Two wrist axes of the robot are driven by toothed belts, and each needs a mount that holds its motor and lets a fitter tension the belt. One design must serve both places.

Take the motor's axis as zero, with X toward the driven pulley. The motor has a 60 mm square flange, a 50 mm pilot 3 mm high, and four 5.5 mm holes on a 70 mm circle. The housings offer four M4 threads at X ±8, Y ±39. In the elbow the screws go in from the motor's side, in the wrist from the pulley's side. There the mount also bridges a 66 mm square opening. The motor's pulley starts 12 mm from its flange.

The belt pulls on the shaft with up to 300 N, and needs about 1.5 mm of adjustment each way. 600 a year.

Both places share one screw pattern, so a flat plate that works from either side covers them. It is 8 mm of 6061, laser-cut to 63 × 96 mm, with the fits milled afterwards. That leaves 4 mm to the pulley.

The motor's pilot sits in a 50 mm H7 bore. The laser leaves this at 48 mm, so the mill cuts clean metal all round. Four M5 threads on the 70 mm circle go right through, because the motor's flange has plain holes.

The M4 screws pass through slots 4.5 mm wide, which let the plate slide 1.5 mm each way along X. The slots have no counterbores, so a head can sit on either face. Friction holds the tension: four screws at roughly 3 kN each, with a coefficient of 0.15, give 1.8 kN against the belt's 300 N. Each head needs an M4 washer, 9 mm across. A bare 7 mm head finds only about 10 mm² of plate beside its slot, and 3 kN would press on that with about 300 MPa, while 6061-T6 yields at about 275 MPa. The washer covers 34 mm², which brings the pressure down to about 90 MPa. The outline narrows toward the slots.

CAD program (FreeCAD, mm):

```python
"""Belt motor plate."""

import math
import FreeCAD as App
import Part
from FreeCAD import Vector

LEAD = 0.5  # lead-in chamfers
CLEAR = {3: 3.4, 4: 4.5, 5: 5.5, 6: 6.6, 8: 9, 10: 11, 12: 13.5, 16: 17.5}


def ring(pcd, count, start=None):
    """Spots on a bolt circle; by default the X axis lies between two of them."""
    turns = [math.radians((180 / count if start is None else start) + 360 * k / count) for k in range(count)]
    return [(pcd / 2 * math.cos(t), pcd / 2 * math.sin(t)) for t in turns]


def corners(x, y, at=(0, 0)):
    return [(at[0] + x, at[1] - y), (at[0] + x, at[1] + y), (at[0] - x, at[1] + y), (at[0] - x, at[1] - y)]


# AC servo motor 60 frame 220 V 400 W
MOTOR_4_PILOT, MOTOR_4_PCD, MOTOR_4_BOLT = 50, 70, 5
PLATE_T, PLATE_SCREWS = 8, corners(8, 39)  # the belt motors' plates


def hull(circles):
    """The face that a string encloses round circles (x, y, r), listed anticlockwise."""
    ways = [math.atan2(b[1] - a[1], b[0] - a[0]) - math.acos((a[2] - b[2]) / math.hypot(b[0] - a[0], b[1] - a[1]))
            for a, b in zip(circles, circles[1:] + circles[:1])]

    def rim(c, t):
        return Vector(c[0] + c[2] * math.cos(t), c[1] + c[2] * math.sin(t), 0)

    edges = []
    for k, c in enumerate(circles):
        turn = (ways[k] - ways[k - 1]) % math.tau
        edges.append(Part.Arc(rim(c, ways[k - 1]), rim(c, ways[k - 1] + turn / 2), rim(c, ways[k])).toShape())
        edges.append(Part.LineSegment(rim(c, ways[k]), rim(circles[(k + 1) % len(circles)], ways[k])).toShape())
    return Part.Face(Part.Wire(edges))


def turned(profile):
    """A profile of (radius, height), revolved about Z."""
    points = [Vector(r, 0, z) for r, z in profile]
    face = Part.Face(Part.makePolygon(points + points[:1]))
    return face.revolve(Vector(0, 0, 0), Vector(0, 0, 1), 360)


outline = [(25, -25, 6.5), (25, 25, 6.5), (10, 40, 8), (-10, 40, 8), (-25, 25, 6.5), (-25, -25, 6.5), (-10, -40, 8), (10, -40, 8)]
blank = hull(outline).extrude(Vector(0, 0, PLATE_T))

# motor pilot
r = MOTOR_4_PILOT / 2
cuts = [turned([(0, 0), (r + LEAD, 0), (r, LEAD), (r, PLATE_T), (0, PLATE_T)])]

# tensioning slots
for x, y in PLATE_SCREWS:
    slot = hull([(x + 1.5, y, CLEAR[4] / 2), (x - 1.5, y, CLEAR[4] / 2)])
    cuts.append(slot.extrude(Vector(0, 0, PLATE_T)))

# motor screws
for x, y in ring(MOTOR_4_PCD, 4):
    cuts.append(Part.makeCylinder(MOTOR_4_BOLT / 2, PLATE_T + 2, Vector(x, y, 0)))

result = blank.cut(cuts)
Part.show(result)
```
